In a small robot, a soft pouch battery slides in by hand under a circuit board. Eight live solder tails stick down from that board, right above the battery, and they must never touch it.
- Datum: the centre of the tails, on the board's underside.
- Tails: two rows of four at 2.54 mm pitch, 0.64 square, standing down 1.4. Each has a solder joint up to 1.7 across.
- The battery's top passes 4.0 below the board; keep at least 1 mm free above it.
- The board extends 7.4 mm to each side along the rows and 4.0 mm forward across them.
- No holes can be added to the board.
- The new part stays on for the robot's life and must insulate.
- 500 a year, with no money for a mould.

With no holes to use, the cover is a small open box glued to the board by its rim.

The solder joints cover 9.3 x 4.2 mm. The inside is 10.2 x 5.2, which leaves nearly 0.5 all round for untidy soldering. It is 1.7 deep, so the 1.4 tails stop 0.3 short of the floor. The walls are 1.2 thick, chiefly to give the glue a rim to hold, and they bring the outside to 12.6 x 7.6, within the board's edges.

With a 0.8 floor the box is 2.5 high and stands 1.5 clear of the battery. The outer bottom edges are rounded at 0.6 mm, so a pack that is pushed in crookedly rubs on a smooth edge.

PA12 insulates and is tough in thin walls. It is printed from powder with the open side up, since 500 small boxes a year don't pay for a mould.

The model, in build123d:

```python
"""Pin guard, open side up. The origin is under the middle of its floor, 2.5 below the brief's datum; x runs along the rows of tails."""

from build123d import *

GUARD, GUARD_WALL, GUARD_FLOOR, GUARD_R = (12.6, 7.6, 2.5), 1.2, 0.8, 0.6  # caps the eight solder tails, over the battery

long, wide, high = GUARD
with BuildPart() as guard:
    with BuildSketch():
        RectangleRounded(long, wide, GUARD_WALL + GUARD_R)
    extrude(amount=high)
    fillet(guard.faces().sort_by(Axis.Z)[0].edges(), GUARD_R)
    with BuildSketch(Plane.XY.offset(GUARD_FLOOR)):
        RectangleRounded(long - 2 * GUARD_WALL, wide - 2 * GUARD_WALL, GUARD_R)
    extrude(amount=high, mode=Mode.SUBTRACT)

result = guard.part
```
